Inside each robot fingertip a metal core joins the end joint to a rubber tip. Tips come 26 and 28.5 mm long from the joint axis and about 12 mm wide, and one core must serve both. From that axis, x points forward and z to the back of the finger. The core turns about 50° in a 6.7 mm fork on a 3.01 mm axle, with two bronze bushes 4.43 mm outside, 1.6 mm long, flanged 5.1 × 0.45 mm. A 0.8 mm link shares the fork on one side and pulls on a 2.01 mm pin at x 3.2, z −3.8. A spring of 0.6 mm wire, 3.4 mm outside, hooks on a 1 mm pin at x −1.7, z 2.9, midway between the core's faces. The finger presses with 10 N, 21.3 mm from the axis. The bushes need grease now and then. Yearly need: 400.

The core is one flat profile, so I mill it from 7075: a barrel of 4.4 mm radius, a lug for the link's pin and a blade for the rubber. It is 5.55 mm thick and set off centre, which leaves 1 mm in the fork for the 0.8 mm link.

The blade ends at x 22. That leaves 4 mm of rubber in front of it in the short tip and 6.5 in the long one. The weakest section is at a 2.7 mm wide window just in front of the barrel, where 2.85 mm of width and about 7 mm of height remain: 10 N × 16 mm on 2.85 × 7² / 6 mm³ is 7 MPa. A small tab 9.6 mm wide lies under the blade's root.

The bushes press in from both faces against counterbores and stop about 1.5 mm apart. A 1.5 mm sawn slot over the barrel enters exactly between them. It takes the spring's hook, and grease goes in the same way.

The model, in FreeCAD:

```python
"""Tip frame."""

import math
import FreeCAD as App
import Part
from FreeCAD import Vector

PIN_D = 2
SPRING_PIN_D = 1
BUSH_SEAT_D = 4.4  # for a flanged bush of bronze: finished on the lathe, pressed home, greased
FLANGE_SEAT_D = 5.2
FLANGE_SUNK = 0.4
BLEND = 2.1
TIP_DROOP = 5
TONGUE = 3.2
LINK_SIDE = -2.35  # the core's other face: the link runs beside it
SLOT_Y, SLOT_W, SAW_R = 0.425, 1.5, 8  # sawn slot over the barrel: its middle in y, its width, the saw's radius
TIP_BARREL_R = 4.4
BAR = 4.2
TAB_FROM, TAB_TOP, TAB_HALF = 5, -3.2, 4.8  # small tab under the blade's root
TIP_PIN = (5, -50)
LUG_R = 1.75
WINDOW_W = 2.7
SPRING_HOOK = (3.35, 115)
TANG = ((8, -BAR), (10, -2.9), (22, -2.5), (22, 0.4), (9, 2.4))
Y, Z = Vector(0, 1, 0), Vector(0, 0, 1)
FAR = 200


def polar(r, angle):
    return r * math.cos(math.radians(angle)), r * math.sin(math.radians(angle))


def poly(*corners):
    """A polygon in (x, z)."""
    points = [Vector(x, 0, z) for x, z in corners]
    return Part.Face(Part.makePolygon(points + points[:1]))


def hull(a, b):
    """A taut outline round two circles (x, z, r)."""
    along = math.degrees(math.atan2(b[1] - a[1], b[0] - a[0]))
    spread = math.degrees(math.acos((a[2] - b[2]) / math.dist(a[:2], b[:2])))

    def on(c, angle):
        u, v = polar(c[2], angle)
        return Vector(c[0] + u, 0, c[1] + v)

    a0, a1 = on(a, along + spread), on(a, along - spread)
    b0, b1 = on(b, along - spread), on(b, along + spread)
    return Part.Face(Part.Wire([
        Part.Arc(a0, on(a, along + 180), a1).toShape(),
        Part.LineSegment(a1, b0).toShape(),
        Part.Arc(b0, on(b, along), b1).toShape(),
        Part.LineSegment(b1, a0).toShape(),
    ]))


def pad(outline, lo, hi):
    return outline.translated(Y * lo).extrude(Y * (hi - lo))


def cross_hole(x, z, d, y0=-FAR, y1=FAR):
    return Part.makeCylinder(d / 2, y1 - y0, Vector(x, y0, z), Y)


def bush_seat(side):
    """Through a tongue, with a counterbore at each end against which a bush is pressed home."""
    return [
        cross_hole(0, 0, BUSH_SEAT_D),
        cross_hole(0, 0, FLANGE_SEAT_D, TONGUE - FLANGE_SUNK, TONGUE + 0.1),
        cross_hole(0, 0, FLANGE_SEAT_D, side - 0.1, side + FLANGE_SUNK),
    ]


def saw_slot(start, end):
    return pad(hull((*start, SAW_R), (*end, SAW_R)), SLOT_Y - SLOT_W / 2, SLOT_Y + SLOT_W / 2)


SPRING_SAW = (polar(SAW_R + 2.05, 140), polar(SAW_R + 2.05, 113))  # path of the saw's centre over the barrel, for the spring's hook


def barrel_window(r):
    box = Part.makeBox(3.3, WINDOW_W, 2 * FAR, Vector(r + 0.1, SLOT_Y - WINDOW_W / 2, -FAR))
    return box.makeFillet(WINDOW_W / 2 - 0.05, [e for e in box.Edges if e.BoundBox.ZLength > FAR])


def inside_corner(edge):
    """Where the blade leaves the barrel and the lug, and the bend under the blade."""
    if edge.BoundBox.YLength < 1:
        return False
    c = edge.CenterOfMass
    at_root = 0 < c.x < TAB_FROM and c.z > -BAR - 0.01
    at_bend = math.dist((c.x, c.z), TANG[1]) < 0.01
    return at_root or at_bend


side = LINK_SIDE

tongue = pad(hull((0, 0, TIP_BARREL_R), (*polar(*TIP_PIN), LUG_R)), side, TONGUE)
blade = pad(poly((3, -BAR), *TANG, (1, 3.6)), side, TONGUE)
part = tongue.fuse(blade).removeSplitter()
part = part.makeFillet(BLEND, [e for e in part.Edges if inside_corner(e)])

tab = Part.makeBox(TANG[0][0] - TAB_FROM, 2 * TAB_HALF, TAB_TOP + BAR, Vector(TAB_FROM, -TAB_HALF, -BAR))
part = part.fuse(tab).removeSplitter()

cuts = [
    barrel_window(TIP_BARREL_R),
    *bush_seat(side),
    cross_hole(*polar(*TIP_PIN), PIN_D),
    cross_hole(*polar(SPRING_HOOK[0], SPRING_HOOK[1] + TIP_DROOP), SPRING_PIN_D),
    saw_slot(*SPRING_SAW),  # the bushes are greased through it too
]
for tool in cuts:
    part = part.cut(tool)

result = part.removeSplitter()
Part.show(result)
```
